- Job: cushion the steel handle that lies in the palm when a pair of pliers is squeezed.
- Handle core, measured along its centre line from its tip: 10.4 × 8 mm (width in the plane of the tool × thickness), tapering to 8 × 6.4 mm, with a 9.4 × 7.8 mm swelling at the tip. It curves at 106 mm radius.
- Two 2.5 mm holes cross the core: one through its width 19 mm from the tip, one through its thickness 26 mm from the tip.
- Toward the pivot the core merges into a flat shank 11 mm thick. Keep at least 32 mm from the pivot, clear of the working faces.
- Load: 400 N from the palm, over about 85 mm of length.
- Oily hands, service vans; no electrical insulation needed. It must never slide off.
- 50,000 a year; the shop cannot dip handles.

Palm pressure sets the section. On the bare 8 mm core, 400 N over 85 mm gives about 0.6 MPa; a grip 14.4 mm thick brings it down to about 0.33 MPa. The width is 17 mm, with well-rounded edges and a domed end.

I mould it in TPE directly over the core, as dipping is ruled out. The mould splits in the plane of the tool, and the flanks have 1.5° of draft. Two mould pins enter the core's holes, one from below and one from the side, and keep the core centred against the melt. They leave two 2.5 mm holes in the grip. The other half of each core hole fills with TPE. These plugs and the swelling at the tip lock the grip on.

The wall is mostly 3 to 4.5 mm, with 3.5 mm beyond the core's tip. Toward the pivot it thins to a lip of about 1 mm on the shank's faces, with a rounded edge, and ends 34 mm from the pivot.

The model, in CadQuery:

```python
"""Long grip."""

import math
import cadquery as cq

HALF = 5.5  # half the thickness, as ground
FORGED = 6.5  # the same as forged
DRAFT = 5
EDGE_R = 2
BOSS_R = 12.7
BOSS = (0, 0, BOSS_R)
SHANK_ANGLE = 17
MOUTH, MOUTH_ANGLE = 34.2, 30  # both grips end in one plane
GRIP_HALF_WIDTH, GRIP_HALF, GRIP_R, GRIP_DOME = 8.5, 7.2, 5.4, 7
MOUTH_HALF, MOUTH_R, LIP_R = 6.5, 2.6, 0.5
GRIP_DRAFT = 1.5
FLARE = (1, 1, 0.3, 0.05)  # how the mouth blends into the grip, section by section
TANG_ROOT, TANG_NECK, TANG_END = (5.8, 5.8, 2.5), (5.2, 4, 2.8), (4, 3.2, 2.5)  # half width, half thickness, edge radius
TANG_DOME, END_WALL = 4, 3.5
TANG_KNOB = 0.7  # the tang swells at its end and locks the grip on
PIN_D = 2.5  # two pins of the mould hold the tang's end, from below and from the far flank, and leave their holes in the grip
STEP, BLEND = 8, 4  # from section to section; sections over which tang and grip leave the shank's shape

SIDE = -1  # which way the shank turns from the jaw
SHANK = [BOSS, (15.2, -5.7, -3), (28.6, 1.2, 3), (34.7, 1.9, -3), (38.8, 8.1, 3), (36.9, 15, 6.2), (27.5, 17.8, -3), (11.6, 52.4, -40)]  # arcs of the forged outline: u, v, radius (negative: hollow)
HANDLE = ((30, 10.6), 4.3, 106.2, -94)  # centre line: start, heading, radius, sweep
MOUTH_WIDTHS = (8, 10.7)  # the grip's width to each side at its mouth


def belt(arcs):
    """The outline around arcs (x, y, radius) that tangents join, counter-clockwise; a negative radius is hollow."""
    tangents = []
    for (x0, y0, r0), (x1, y1, r1) in zip(arcs, arcs[1:] + arcs[:1]):
        way = math.atan2(y1 - y0, x1 - x0) - math.asin((r1 - r0) / math.hypot(x1 - x0, y1 - y0))
        out_x, out_y = math.sin(way), -math.cos(way)
        tangents.append(((x0 + out_x * r0, y0 + out_y * r0), (x1 + out_x * r1, y1 + out_y * r1)))
    outline = cq.Workplane("XY").moveTo(*tangents[0][0])
    for (_, end), (onward, _) in zip(tangents, tangents[1:] + tangents[:1]):
        outline = outline.lineTo(*end).tangentArcPoint(onward, relative=False)
    return outline.close()


def section(plane, right, left, half, radius, draft, lift=0):
    """A rounded section whose flanks lean in from the parting line."""
    lean = half * math.tan(math.radians(draft))
    points = [(left, 0), (left - lean, half), (lean - right, half), (-right, 0), (lean - right, -half), (left - lean, -half)]
    face = cq.Face.makeFromWires(cq.Wire.makePolygon([cq.Vector(x, y, 0) for x, y in points], close=True))
    face = face.fillet2D(radius, [v for v in face.Vertices() if abs(v.Y) > half - 1e-4])
    return face.outerWire().moved(cq.Location(plane) * cq.Location(cq.Vector(0, 0, lift)))


def stations(first, short):
    """Planes across the handle at even steps, from first along its centre line to short of its end."""
    (u, v), heading, radius, sweep = HANDLE
    turn = math.radians(SIDE * SHANK_ANGLE)
    x = u * math.cos(turn) - v * math.sin(turn)
    y = u * math.sin(turn) + v * math.cos(turn)
    heading = math.radians(heading) + turn
    centre_x, centre_y = x + radius * math.sin(heading), y - radius * math.cos(heading)
    length = radius * math.radians(abs(sweep))
    count = round(length / STEP)
    planes = []
    for k in range(count + 1):
        way = heading - (first + (length - short - first) * k / count) / radius
        left = cq.Vector(-math.sin(way), math.cos(way), 0)
        planes.append(cq.Plane(cq.Vector(centre_x, centre_y, 0) + left * radius, left, cq.Vector(math.cos(way), math.sin(way), 0)))
    return planes


def mix(a, b, share):
    return a + (b - a) * share


def bar(planes, rows, dome, draft):
    """A smooth bar through rows (right, left, half thickness, edge radius), one on each plane, with a domed end."""
    wires = [section(plane, *row, draft) for plane, row in zip(planes, rows)]
    end = wires[-1:]
    for angle in map(math.radians, (20, 40, 58, 73, 85)):
        row = [size * math.cos(angle) ** 0.75 for size in rows[-1]]
        end.append(section(planes[-1], *row, draft, lift=dome * math.sin(angle)))
    return cq.Workplane(obj=cq.Solid.makeLoft(wires)).union(cq.Workplane(obj=cq.Solid.makeLoft(end)))


def tang():
    planes, rows = stations(STEP / 2, END_WALL + TANG_DOME), []
    for k in range(len(planes)):
        neck, along = min(k / BLEND, 1), max(k - BLEND, 0) / (len(planes) - 1 - BLEND)
        width, thick, radius = (mix(mix(a, b, neck * (2 - neck)), c, along) for a, b, c in zip(TANG_ROOT, TANG_NECK, TANG_END))
        rows.append((width, width, thick, radius))
    rows[-1] = [size + TANG_KNOB for size in rows[-1]]
    return bar(planes, rows, TANG_DOME, DRAFT)


def pins():
    """Planes on the tang's centre line that face the way the mould's two pins come from."""
    planes = stations(STEP / 2, END_WALL + TANG_DOME)
    return [cq.Plane(planes[-4].origin, (1, 0, 0), (0, 0, SIDE)), cq.Plane(planes[-3].origin, (0, 1, 0), (1, 0, 0))]


def make_steel():
    """Shank and tang, ground to thickness, with the holes for the pins."""
    shank = (
        belt(SHANK)
        .extrude(FORGED, taper=DRAFT)
        .faces(">Z").edges().fillet(EDGE_R)
        .mirror("XY", union=True)
        .rotate((0, 0, 0), (0, 0, 1), SIDE * SHANK_ANGLE)
    )
    steel = shank.union(tang()).intersect(cq.Workplane("XY").box(400, 400, 2 * HALF))
    for plane in pins():
        steel = steel.cut(cq.Workplane(plane).circle(PIN_D / 2).extrude(GRIP_HALF_WIDTH, both=True))
    return steel


def grip_outside():
    """The cushion swells from a thin lip on the shank to a full, rounded section."""
    planes, rows = stations(0, GRIP_DOME), []
    for k in range(len(planes)):
        right, left = (mix(GRIP_HALF_WIDTH, wide, FLARE[k] if k < len(FLARE) else 0) for wide in MOUTH_WIDTHS)
        swell = math.sin(min(max(k - 1, 0) / BLEND, 1) * math.pi / 2)
        rows.append((right, left, mix(MOUTH_HALF, GRIP_HALF, swell), mix(MOUTH_R, GRIP_R, swell)))
    angle = math.radians(SIDE * MOUTH_ANGLE)
    way = cq.Vector(math.cos(angle), math.sin(angle), 0)
    mouth_plane = cq.Plane(way * MOUTH, (0, 0, 1), way)
    return (
        bar(planes, rows, GRIP_DOME, GRIP_DRAFT)
        .cut(cq.Workplane(mouth_plane).rect(100, 100).extrude(-50))
        .faces(cq.selectors.DirectionMinMaxSelector(way, False))
        .edges()
        .fillet(LIP_R)
    )


part = grip_outside().cut(make_steel())
for plane in pins():
    part = part.cut(cq.Workplane(plane).circle(PIN_D / 2).extrude(2 * GRIP_HALF_WIDTH))

result = part
```
